- Purpose: carry a rubber rubbing strip along a mobile robot's flank, past the drive wheel, and come away to let that wheel out sideways.
- Datum: x outward from the robot's centre line, y along it from the axle, z from the floor, in mm.
- Two chassis lugs face outward at x 333, y ±105 to ±135, z 31 to 80.
- The wheel's outer face is at x 325; it is 200 mm in diameter.
- The strip's flat back lies at x 338, z 27 to 61.
- A plastic shell hangs outside from z 62 up, with its inner face at x 340. It is lifted off before a wheel is changed.
- End skirts begin at y ±206.5.
- Before and behind the wheel, the chassis's base plate reaches out to x 338, with its upper face at z 31.
- It takes light rubbing only, indoors.
- 2,000 a year.

Between the lugs' faces and the strip's back there are 5 mm, so the part is a flat bar of that thickness. It is laser-cut from 6061-T6 and anodised, and it stays 8 mm off the tyre.

The bar is 410 mm long, which leaves 1.5 mm to each skirt. It spans z 31.5 to 80. The lower 29.5 mm of that back the bonded strip; the band above is free for the screws.

Two M5 screws at y ±120, z 70, sit above the strip's edge, so bar and strip come off together. The shell passes only 2 mm outside the bar, so the heads are countersunk flush. A 5 mm plate takes their 3.1 mm depth.

CAD program (build123d, mm):

```python
"""Side bar. Carries the side strip past the wheel, and comes off with it to let the wheel out.

Drawn with x along the robot from the axle, y up from the floor and z outward from the lugs' faces.
"""

from build123d import *

SIDES = (-1, 1)  # left, right
CLEARANCE = 25  # floor to base plate
BASE_T = 6
FLOOR = CLEARANCE + BASE_T  # the base plate's upper face
SKIRT_FLANK = 80
SIDE_BAR_HALF, SIDE_BAR_T, SIDE_LUG_Y, SIDE_SCREW_Z = 205, 5, 120, 70
DOWN = (Align.CENTER, Align.CENTER, Align.MAX)
CUT = Mode.SUBTRACT
CLEAR = {3: 3.4, 4: 4.5, 5: 5.5, 6: 6.6, 8: 9, 10: 11}


def mirrored(half):
    """Corners on +x, and their images on -x."""
    return half + [(-p[0], *p[1:]) for p in half[::-1]]


def shape(points, plane=Plane.XY):
    """A sketch through corners (u, v) or (u, v, radius)."""
    with BuildSketch() as sketch:
        with BuildLine():
            Polyline(*[p[:2] for p in points], close=True)
        make_face()
        for u, v, radius in [p for p in points if len(p) == 3]:
            fillet(sketch.vertices().sort_by_distance((u, v, 0))[0], radius)
    face = sketch.sketch.face()
    return plane * (face if face.normal_at().Z > 0 else -face)


def holes(spots, d, plane=Plane.XY, depth=None):
    """Holes into the piece being built, from a plane against its normal; through, if no depth is given."""
    with Locations(*[plane.location * Pos(*spot) for spot in spots]):
        Cylinder(d / 2, depth or 2000, align=DOWN if depth else Align.CENTER, mode=CUT)


def countersinks(spots, size, plane):
    """Clearance holes with seats for ISO 10642 heads."""
    holes(spots, CLEAR[size], plane)
    with Locations(*[plane.location * Pos(*spot) for spot in spots]):
        Cone(0, sink(size) / 2, sink(size) / 2, align=DOWN, mode=CUT)


def sink(size):
    return round(2.24 * size + 0.2, 1)


SIDE_SCREWS = [(s * SIDE_LUG_Y, SIDE_SCREW_Z) for s in SIDES]

with BuildPart() as bar:
    extrude(shape(mirrored([(SIDE_BAR_HALF, FLOOR + 0.5, 2), (SIDE_BAR_HALF, SKIRT_FLANK, 5)])), amount=SIDE_BAR_T)
    countersinks(SIDE_SCREWS, 5, Plane.XY.offset(SIDE_BAR_T))

result = bar.part
```
